This hub joins a reducer to the forearm of a surgical robot, through a housing with a 58 mm bore. From the reducer's output face: the reducer has a 32 mm pilot bore with a bearing's outer ring 4 mm deep in it, six M5 threads on a 45 mm circle and a 4 mm pin on the same circle; a lip seal for a 56 mm shaft sits 25 to 33 mm out; the forearm's face lies at 49 mm, with a 32 mm bore, matching screw holes and a 4 mm pin. A 16 mm cable tube is bonded in, right through. The hub passes 45 Nm of torque and about as much bending, at 30° a second; the drive's peak torque is 107 Nm. Thirty a year.

Nearly all of it is round and on one axis, so I turn it from 6061 bar and drill the holes afterwards. The body is 56 mm to suit the seal. The lip rubs at only 28 × 0.52 = 15 mm/s, so an anodised aluminium surface should do; its wear is to be watched. The seal goes on over the forearm's end, where a plain 0.5 mm chamfer would leave an edge of 55 mm that can catch the lip. So the last 5 mm taper down to 52 mm, at 22° to the axis. The taper stops 11 mm short of the seal's place, and leaves 0.75 mm of the face outside the screw holes.

Six long M5 screws pass from the forearm through the hub into the reducer and clamp all three together. At 5 kN each and a friction of 0.15 they would hold 6 × 5,000 × 0.15 × 0.0225 = 101 Nm, twice the steady torque but less than the peak of 107 Nm. So they are to be tightened to 6.5 kN each, with about 6 Nm: 6 × 6,500 × 0.15 × 0.0225 = 132 Nm, 1.2 times the peak. That puts 6,500 / 14.2 = 458 MPa in the thread, and screws of class 8.8 yield at 640. The pins fix only the angle.

The pilot toward the reducer is 3.8 mm long, so it ends 0.2 short of the bearing ring and the hub's face always seats. Its tip is hollowed inside 28 mm, so that only its rim can touch the ring and nothing that turns. A 5 mm spigot centres the forearm. The 16 mm bore runs right through.

The part in CadQuery (millimetres):

```python
"""Roll hub. Carries the forearm through the roll housing; drawn in the reducer's frame: the reducer's output face is at z = -24, and the forearm lies toward -z"""

import cadquery as cq

CLEARANCE = {2.5: 2.9, 3: 3.4, 4: 4.5, 5: 5.5, 6: 6.6, 8: 9, 12: 13.5}
LEAD_IN = 0.5
SLIP = 0.03
RING_PLAY = 0.2  # between a hub's pilot and the front input bearing's outer ring, so that the hub's face seats

# the size 20 reducer
output_z, pilot, spigot = -24, 32, 4
hub_screw, hub_count, hub_circle = 5, 6, 45
dowel = 4
outside = 32
tube = 16

ROLL_HUB = (56, 49)
ROLL_LEAD = (52, 5)  # the seal's lead-in at the forearm's end: its small diameter and its length

front = output_z - ROLL_HUB[1]
front_tip = front - 5
tip = output_z + spigot
pilot_tip = tip - RING_PLAY
front_r = (outside - SLIP) / 2
pilot_r = (pilot - SLIP) / 2
rim_r = (outside - 4) / 2

# half section, with the cable tube's seat through it
profile = [
    (tube / 2 + LEAD_IN, front_tip),
    (front_r - LEAD_IN, front_tip),
    (front_r, front_tip + LEAD_IN),
    (front_r, front),
    (ROLL_LEAD[0] / 2, front),
    (ROLL_HUB[0] / 2, front + ROLL_LEAD[1]),
    (ROLL_HUB[0] / 2, output_z - 1),
    (ROLL_HUB[0] / 2 - 1, output_z),
    (pilot_r, output_z),
    (pilot_r, pilot_tip - LEAD_IN),
    (pilot_r - LEAD_IN, pilot_tip),
    # the pilot's rim takes the input shaft's thrust from the outer ring, and stands clear of all that turns
    (rim_r, pilot_tip),
    (rim_r, tip - 1),
    (tube / 2, tip - 1),
    (tube / 2, front_tip + LEAD_IN),
]

result = (
    cq.Workplane("XZ")
    .polyline(profile)
    .close()
    .revolve(360, (0, 0, 0), (0, 1, 0))
    # dowel hole in the output face
    .copyWorkplane(cq.Workplane("XY", origin=(0, 0, output_z)))
    .center(hub_circle / 2, 0)
    .circle(dowel / 2)
    .cutBlind(-dowel - 1)
    # its six M5 screws, of class 8.8, are tightened to 6.5 kN each, with about 6 Nm
    .copyWorkplane(cq.Workplane("XY", origin=(0, 0, front)))
    .polarArray(hub_circle / 2, 180 / hub_count, 360, hub_count)
    .circle(CLEARANCE[hub_screw] / 2)
    .cutBlind(ROLL_HUB[1])
    # dowel hole in the forearm's face
    .copyWorkplane(cq.Workplane("XY", origin=(0, 0, front)))
    .center(hub_circle / 2, 0)
    .circle(dowel / 2)
    .cutBlind(dowel + 1)
)
```
